This is the rear half of a toy robot's left shoulder shell, which turns on the torso. Zero is the shoulder axis at the torso's outer face; x is outward, z up, in mm.

- Torso: wall 1.5 thick with a 10.3 hole. Inside it an O-ring, 10 by 2.5, must be squeezed to 1.85 for friction. With the arm hanging, a stop faces the joint 4.5 behind the axis, 8 to 10.5 below it.
- Front half: same outline, x 1 to 26, z −23 to 18, meeting at the axis. Its screw bosses are at (19.9, 3.4) and (6.3, −17.6). Its lens needs backing at (10.3, 7.8) and (7.5, −10.4), 2.6 inside the front surface.
- Upper arm: 14 across, leaning out 19 degrees downward, with a four-flat neck, 12.2 across and 1.8 wide, centred at (16.4, −6.9). It must not turn.

Two 0.8 wires pass along the axis. Test torque is 0.34 N m. 100,000 a year.

The joint has to be trapped in the torso and still let wires through, so each shell half carries half of a hollow peg. The peg is 10 mm across with a 3.4 mm bore. Inside the torso it ends in a 14 mm flange, whose face lies 1.85 mm from the wall and squeezes the ring.

Friction will not hold 0.34 N m, so a lug under the flange meets the torso's stop. At a mean radius of 9.2 mm that is 37 N. The lug is 4.5 mm wide on this half, and it backs against its twin on the front half.

A 1.5 mm rib stands square to the arm's axis and fits round the neck's flats, which stops turning and pulling out at once.

Screws come from behind, so this half has the tubes with wells for their heads. Two 2.4 mm posts reach forward and hold the lens in its window without glue. It is all one ABS moulding, with a 1.5 mm wall, drawn to the back.

CAD program (CadQuery, mm):

```python
"""Left shoulder rear.

x runs outward from the robot's middle, y to its back, z up from the floor. The brief's zero lies here at x 27.3, y 0, z 140.
"""

import math
import cadquery as cq

WALL = 1.5
PLAY = 0.1
DRAFT = 1.0
FINE_DRAFT = 0.6
SHELL_DRAFT = 1.5
FRONT, REAR = 1, -1
SCREW_D = 2.2
BOSS_D = 4.4
TUBE_D = 7
WELL_D = 4.8
SPIGOT = 0.9
SEAT = SPIGOT + WALL
SHOULDER_Z = 140
CHEST_HALF = 27.3
LENS_BACK = WALL + 1.1
SHOULDER = [(28.2, 121.7, 150.5, 12.5, 12.5), (31, 118.8, 153.2, 14.8, 14.6), (35, 117.4, 156.7, 16.3, 16), (39, 118.8, 158, 16.5, 16.2),
            (44, 123.9, 156.3, 15.2, 15), (48, 128.2, 151.1, 12.6, 12.5), (52, 132.7, 144.2, 7.8, 7.8), (53.6, 135, 139.5, 2.8, 2.8)]
SHOULDER_SCREWS = [(47.2, 143.4), (33.6, 122.4)]
SHOULDER_POSTS = [(37.6, 147.8), (34.8, 129.6)]
PEG_D = 10
PEG_BORE = 3.4
PEG_FLANGE_D = 14
PEG_FLANGE_X = 21.9
RING_CORD = 2.5  # O-ring 10 x 2.5, ISO 3601, greased; it holds about 0.24 N m
RING_SQUEEZE = 0.65  # the arm's end play takes 0.1 of it
RING_X = CHEST_HALF - WALL - (RING_CORD - RING_SQUEEZE) / 2
ARM_LUG_R = 11
ARM_LUG_W = 4.5
ELBOW = (51.8, 0, 109.5)
ARM_SPLAY = 19
UPPER_ARM_D = 14
UPPER_ARM_KEY = 25
UPPER_ARM_FLATS = 12.2


def running(lengths):
    """The running total of lengths, from 0."""
    marks = [0]
    for length in lengths:
        marks.append(marks[-1] + length)
    return marks


def span_at(marks, s):
    """The number of the span between marks that s lies in."""
    return min(sum(m <= s for m in marks) - 1, len(marks) - 2)


def smooth(rows, step=3.0):
    """Rows at even steps, on curves that pass through the given ones without overshooting."""
    spans = [math.hypot(b[0] - a[0], max(abs(v - u) for u, v in zip(a[1:], b[1:]))) for a, b in zip(rows, rows[1:])]
    rates = [[(v - u) / h for u, v in zip(a, b)] for a, b, h in zip(rows, rows[1:], spans)]
    slopes = [rates[0], *([2 * p * q / (p + q) if p * q > 0 else 0 for p, q in zip(a, b)] for a, b in zip(rates, rates[1:])), rates[-1]]
    marks, count, out = running(spans), max(round(sum(spans) / step), 4), []
    for i in range(count + 1):
        s = marks[-1] * i / count
        k = span_at(marks, s)
        t, h = (s - marks[k]) / spans[k], spans[k]
        out.append(tuple((1 + 2 * t) * (1 - t) ** 2 * a + t * (1 - t) ** 2 * h * p + t * t * (3 - 2 * t) * b + t * t * (t - 1) * h * q
                         for a, b, p, q in zip(rows[k], rows[k + 1], slopes[k], slopes[k + 1])))
    return out


def inset(rows, wall, start):
    """The rows of a body that lies one wall inside. start cuts it off or runs it on to that place."""
    fine, out = smooth(rows, 1.0), []
    for k, row in enumerate(fine):
        a, b = fine[max(k - 2, 0)], fine[min(k + 2, len(fine) - 1)]
        ways = (-1, 1, 1, 1)
        slopes = [way * (b[i] - a[i]) / (b[0] - a[0]) for i, way in enumerate(ways, 1)]
        shift = wall * math.sin(math.atan(sum(slopes) / 4))
        new = (row[0] + shift, *(row[i] + way * (s * shift - wall * math.hypot(1, s)) for i, (way, s) in enumerate(zip(ways, slopes), 1)))
        if min(new[2] - new[1], 2 * new[3], 2 * new[4]) > 1.5 and (not out or new[0] > out[-1][0] + 0.03):
            out.append(new)
    out = [r for r in out if r[0] - start > 0.3]
    return [(start, *out[0][1:]), *out]


def section(row, side, lean, sink=0.0, cap=0.0):
    """Half of a section, closed along the parting. It leans in from the parting for draft, and starts sink beyond it."""
    x, z0, z1, high, low = row
    height, middle, half = (high if side > 0 else low) + sink, (z0 + z1) / 2, (z1 - z0) / 2
    lean = min(lean * height / half, 0.5)
    n = 2.5

    def point(turn):
        h = abs(math.sin(turn)) ** (2 / n) if 0 < turn < math.pi - 1e-9 else 0
        u = (1 - lean * h) * math.copysign(abs(math.cos(turn)) ** (2 / n), math.cos(turn))
        return cq.Vector(x + cap * height * h, -side * (height * h - sink), middle + half * u)

    fine = [point(math.pi * (1 - math.cos(k * math.pi / 120)) / 2) for k in range(121)]
    run = running((b - a).Length for a, b in zip(fine, fine[1:]))
    points = [fine[0]]
    for k in range(1, 12):
        s = run[-1] * k / 12
        i = span_at(run, s)
        points.append(fine[i] + (fine[i + 1] - fine[i]) * ((s - run[i]) / (run[i + 1] - run[i])))
    points.append(fine[-1])
    ways = [(b - a).normalized() * (run[-1] / 12) for a, b in (fine[:2], fine[-2:])]
    curve = cq.Edge.makeSpline(points, tangents=ways, parameters=list(range(13)), scale=False)
    return cq.Wire.assembleEdges([curve, cq.Edge.makeLine(points[-1], points[0])])


def half_body(rows, side, sink=0.0):
    """One side of a body that is parted along its length."""
    slope, rows = math.tan(math.radians(SHELL_DRAFT)), smooth(rows)
    last = len(rows) - 1
    caps = {0: slope, last: -slope}
    sections = []
    for k, row in enumerate(rows):
        a, b = rows[max(k - 1, 0)], rows[min(k + 1, last)]
        more = math.hypot(1, max(abs(b[1] - a[1]), abs(b[2] - a[2])) / max(abs(b[0] - a[0]), 0.01))
        sections.append(section(row, side, slope * min(more, 4), sink, caps.get(k, 0)))

    # the parting is a true plane
    faces = []
    for face in cq.Solid.makeLoft(sections).Faces():
        parting = abs(face.Center().y - side * sink) < 1e-3
        faces.append(cq.Face.makeFromWires(face.outerWire()) if parting else face)
    return cq.Workplane(obj=cq.Solid.makeSolid(cq.Shell.makeShell(faces)).fix())


def prism(x0, x1, z0, z1, depth, draft=DRAFT):
    """A block from the parting, where it has its size, to depth. It narrows by draft on the way (widens, if negative)."""
    taper = depth * math.tan(math.radians(draft))
    return (
        cq.Workplane("XZ", origin=((x0 + x1) / 2, 0, (z0 + z1) / 2))
        .rect(x1 - x0, z1 - z0)
        .workplane(offset=-depth)
        .rect(x1 - x0 - 2 * taper, z1 - z0 - 2 * taper)
        .loft(ruled=True)
    )


def peg(d, at, start, end):
    """A round boss along y, d across at start, that widens by draft toward end."""
    length = end - start
    return cq.Workplane(obj=cq.Solid.makeCone(d / 2, d / 2 + length * math.tan(math.radians(FINE_DRAFT)), length,
                                              cq.Vector(at[0], start, at[1]), cq.Vector(0, 1, 0)))


def well(at):
    """The hollow of a tube: a socket for the boss, the screw's hole, and the well for its head."""
    r, hole, lean = BOSS_D / 2 + PLAY, SCREW_D / 2 + 0.15, 30 * math.tan(math.radians(FINE_DRAFT))
    return (
        cq.Workplane("XY", origin=(at[0], 0, at[1]))
        .polyline([(0, -0.05), (r + 0.05, -0.05), (r, SPIGOT), (hole, SPIGOT), (hole, SEAT),
                   (WELL_D / 2, SEAT), (WELL_D / 2 + lean, SEAT + 30), (0, SEAT + 30)])
        .close()
        .revolve(360, (0, 0, 0), (0, 1, 0))
    )


def upper_arm_frame(body):
    return body.rotate((0, 0, 0), (0, 1, 0), -ARM_SPLAY).translate(ELBOW)


def arm_hole(start, end):
    return cq.Workplane("XY", origin=(0, 0, start)).circle((UPPER_ARM_D + 0.3) / 2).extrude(end - start)


def arm_key(z):
    """What a shell's rib leaves free round the upper arm's flats."""
    diamond = cq.Workplane("XY", origin=(0, 0, z - 3)).polygon(4, (UPPER_ARM_FLATS + PLAY) * math.sqrt(2)).extrude(6)
    return arm_hole(z - 2, z + 2).intersect(diamond)


def shoulder_skin(side, wall=0.0, sink=0.0):
    return half_body(inset(SHOULDER, wall, SHOULDER[0][0] + wall) if wall else SHOULDER, side, sink)


def make_left_shoulder_rear():
    r, flange, seat, key = PEG_D / 2, PEG_FLANGE_D / 2, RING_X - (RING_CORD - RING_SQUEEZE) / 2, UPPER_ARM_KEY
    shoulder_peg = (
        cq.Workplane(cq.Plane(origin=(0, 0, SHOULDER_Z), xDir=(0, 0, -1), normal=(0, -1, 0)))
        .polyline([(0, PEG_FLANGE_X - 0.15), (flange, PEG_FLANGE_X), (flange, seat - 0.04), (r, seat), (r, CHEST_HALF + 0.05),
                   (flange, CHEST_HALF + 0.1), (flange, 29), (0, 29)])
        .close()
        .revolve(180, (0, 0, 0), (0, 1, 0))
    )
    half = shoulder_skin(REAR).union(shoulder_peg).cut(shoulder_skin(REAR, WALL, 1))

    # the upper arm's way, and the bore for the lamp's leads
    half = half.cut(upper_arm_frame(arm_hole(0, key - 0.8)))
    half = half.cut(cq.Workplane("YZ", origin=(18, 0, SHOULDER_Z)).circle(PEG_BORE / 2).extrude(13))

    inside = shoulder_skin(REAR, WALL / 2, 2)
    bulkhead = upper_arm_frame(prism(-20, 20, key - WALL / 2, key + WALL / 2, 20, -FINE_DRAFT).cut(arm_key(key)))
    half = half.union(inside.intersect(bulkhead))
    for at in SHOULDER_SCREWS:
        half = half.union(inside.intersect(peg(TUBE_D, at, 0, 28)))

    # the lug that ends the arm's travel; each half backs the other
    half = half.union(prism(PEG_FLANGE_X + 0.05, seat - 0.1, SHOULDER_Z - ARM_LUG_R, SHOULDER_Z - PEG_BORE, ARM_LUG_W))

    # the posts that keep the lens in its window
    behind_lens = shoulder_skin(FRONT, LENS_BACK + 0.08, 3)
    for at in SHOULDER_POSTS:
        half = half.union(inside.intersect(peg(2.4, at, -16, 20)))
        half = half.union(behind_lens.intersect(peg(2.4, at, -16, 2.5)))

    for at in SHOULDER_SCREWS:
        half = half.cut(well(at))
    return half


result = make_left_shoulder_rear()
```
